Four uprights join the steel base plate of a small delivery robot to the frame under its load deck. Please design the upright.

Datum: its axis, where it meets the plate's top face.
- Top: a 6 mm steel cap closes it. The cap's upper face must lie 230 mm above the plate. Its central M6 thread is cut once it is in place, and the screw's end reaches 2 mm below the cap.
- Outboard side: a 3 mm steel sill, 30 mm high, stands on the plate with its face 10 mm from the axis.
- Front or rear side, toward the robot's middle: a 4 mm steel lug, 14 mm wide, butts against the upright 10 mm from the axis. Its top is 128 mm up.

Worst load on one upright: 250 N down, acting up to 68 mm to one side of the axis. Dry indoor use; the whole chassis is coated in an oven. We need 1,200 a year.

Plate, cap, sill and lug are all steel and all meet the upright, so I weld them and choose weldable S235. Both side neighbours lie 10 mm from the axis, which makes a 20 mm square tube the natural stock: it gives them flat faces, and needs only sawing and one drilled hole.

The length is 230 − 6 = 224 mm.

With a 2 mm wall the section modulus is 725 mm³. The off-centre load bends it with 250 × 68 / 725 = 23 MPa, so strength doesn't set the wall. It leaves a 16 mm bore, which clears the M6 screw's end.

Welded at both ends, the tube is a closed box until the cap is tapped. One 4 mm hole lets hot air out. I drill it through one wall only, 50 mm up, above the sill's weld, and turn that face away from the lug.

The part in CadQuery (millimetres):

```python
"""Post."""

import cadquery as cq

HEIGHT = 355
BASE_Z = 100
DECK_T = 2
DECK_Z = HEIGHT - DECK_T
LEDGE_T = 3
TUBE, TUBE_WALL, TUBE_R = 20, 2, 3
POST_CAP_T = 6
POST_VENT = (4, 50)
RAIL_Z = DECK_Z - TUBE / 2
BEAM_Z = RAIL_Z - LEDGE_T
POST_L = BEAM_Z - TUBE / 2 - POST_CAP_T - BASE_Z


def rounded_bar(width, radius):
    return cq.Workplane("XY").rect(width, width).extrude(POST_L).edges("|Z").fillet(radius)


vent = cq.Workplane("XZ").center(0, POST_VENT[1]).circle(POST_VENT[0] / 2).extrude(TUBE)

result = (
    rounded_bar(TUBE, TUBE_R)
    .cut(rounded_bar(TUBE - 2 * TUBE_WALL, TUBE_R - TUBE_WALL))
    .cut(vent)
)
```
